This lid closes one side of a drone's camera housing and carries the pin on which the camera tilts. Datum: the tilt axis at the camera's middle; distances along that axis toward the lid, in mm.
- Housing: open face at 24, outside 72 × 74 with corner radius 7. M2.5 threads at ±29 and ±30 from the axis.
- Its opening: 69 × 71, corners rounded to 6.5, with corner blocks round the screws reaching in to 26 and 27 from the axis, radius 3.
- Camera module: its side is at 20.
- Support arm: its face is at 31, on a round boss of radius 16.5 about the axis; further out the arm stands back at 49. The lid and its screw heads must turn clear of it.
- Pin: 6 diameter, from 21 to 37, held firmly and in line with the motor on the far side.
- Load: 17 N on the pin in a landing.
- 100 a year.

The pin must line up with a motor on the other side of the housing, and screws in clearance holes can't ensure that. So a lip 1.5 mm high follows the outline of the opening and enters it with only 0.025 mm of play all round. It centres the lid; four M2.5 screws just hold it.

The lid is 6 mm thick at its edge and ends at 30, 1 mm short of the support arm. The screw heads stand out past 31, but they sit 42 mm from the axis, well outside the arm's boss. Inside it is hollowed to a 2.2 mm wall, to spare the tilt motor weight.

The pin needs more length than that wall gives. A 12 mm boss rises inside to 21, 1 mm from the camera module, and makes the hole 9 mm long, one and a half pin diameters. The hole is reamed to 5.97 mm for a press fit.

I mill the lid from 6061-T6 plate. A 3 mm bevel runs round its outer edge, and leaves 1.3 mm of wall where it passes the hollow.

CAD program (CadQuery, mm):

```python
"""Camera lid. x runs along the tilt axis, away from the lid: a distance of 24 in the brief is x = -24 here."""

import cadquery as cq

CLEAR = {2.5: 2.9, 3: 3.4, 4: 4.5}             # clearance holes for metric screws, by thread size
SLIP = 0.05                    # play of a sliding seat, on the diameter


def pairs(*half):
    """Places on the +x side, each with its mirror image."""
    return [(side * x, y) for x, y in half for side in (1, -1)]


def four(x, y, centre=0):
    return pairs((x, centre - y), (x, centre + y))


WIDE_CORNER_R = 6.5
CAMERA, CAMERA_R, CAMERA_WALL, CAMERA_BEVEL, CAMERA_LID = (60, 72, 74), 7, 1.5, 3, 6
CAMERA_X = CAMERA[0] / 2
CAMERA_SCREWS = four(CAMERA[1] / 2 - CAMERA_R, CAMERA[2] / 2 - CAMERA_R)
SCREW_POST_R = 3               # material kept around each screw's axis
PIVOT_BEARING = (6, 13, 5)
PIVOT_PRESS = 0.03


def along_arm(x):
    """The plane across the tilt axis at x, looking to +x; its x and y are the lid's y and z."""
    return cq.Workplane("YZ", origin=(x, 0, 0))


def camera_room(x, inset=0):
    """The outline of the room inside the case, drawn at x and ready to extrude."""
    # a cross with its inside corners on the screws' axes, shrunk to leave a round post at each
    sx, sy = max(CAMERA_SCREWS)
    w = CAMERA[1] / 2 - CAMERA_WALL + SCREW_POST_R
    h = CAMERA[2] / 2 - CAMERA_WALL + SCREW_POST_R
    corner_r = WIDE_CORNER_R - min(inset, SLIP)
    return (
        along_arm(x)
        .polyline([
            (w, -sy), (w, sy), (sx, sy), (sx, h), (-sx, h), (-sx, sy),
            (-w, sy), (-w, -sy), (-sx, -sy), (-sx, -h), (sx, -h), (sx, -sy),
        ])
        .close()
        .offset2D(-(SCREW_POST_R + inset))
        # in and out again, to round the outside corners
        .offset2D(-corner_r)
        .offset2D(corner_r)
    )


PIVOT_BOSS, LID_RECESS = (12, 3), 3.8
LID_LIP, LID_LIP_W = 1.5, 1.2     # enters the case, and so centres the pivot on the motor's axis

lid = (
    along_arm(-CAMERA_X)
    .rect(*CAMERA[1:])
    .extrude(CAMERA_LID)
    .edges("|X")
    .fillet(CAMERA_R)
    .faces("<X")
    .edges()
    .chamfer(CAMERA_BEVEL)
)
floor = CAMERA_LID - LID_RECESS - CAMERA_X
lid = lid.union(camera_room(CAMERA_LID - CAMERA_X, SLIP / 2).extrude(LID_LIP))
lid = lid.cut(camera_room(floor, LID_LIP_W).extrude(LID_RECESS + LID_LIP))
lid = lid.union(along_arm(floor).circle(PIVOT_BOSS[0] / 2).extrude(LID_RECESS + PIVOT_BOSS[1]))
lid = lid.cut(along_arm(0).circle((PIVOT_BEARING[0] - PIVOT_PRESS) / 2).extrude(-CAMERA[0]))
lid = lid.cut(along_arm(0).pushPoints(CAMERA_SCREWS).circle(CLEAR[2.5] / 2).extrude(-CAMERA[0]))

result = lid
```
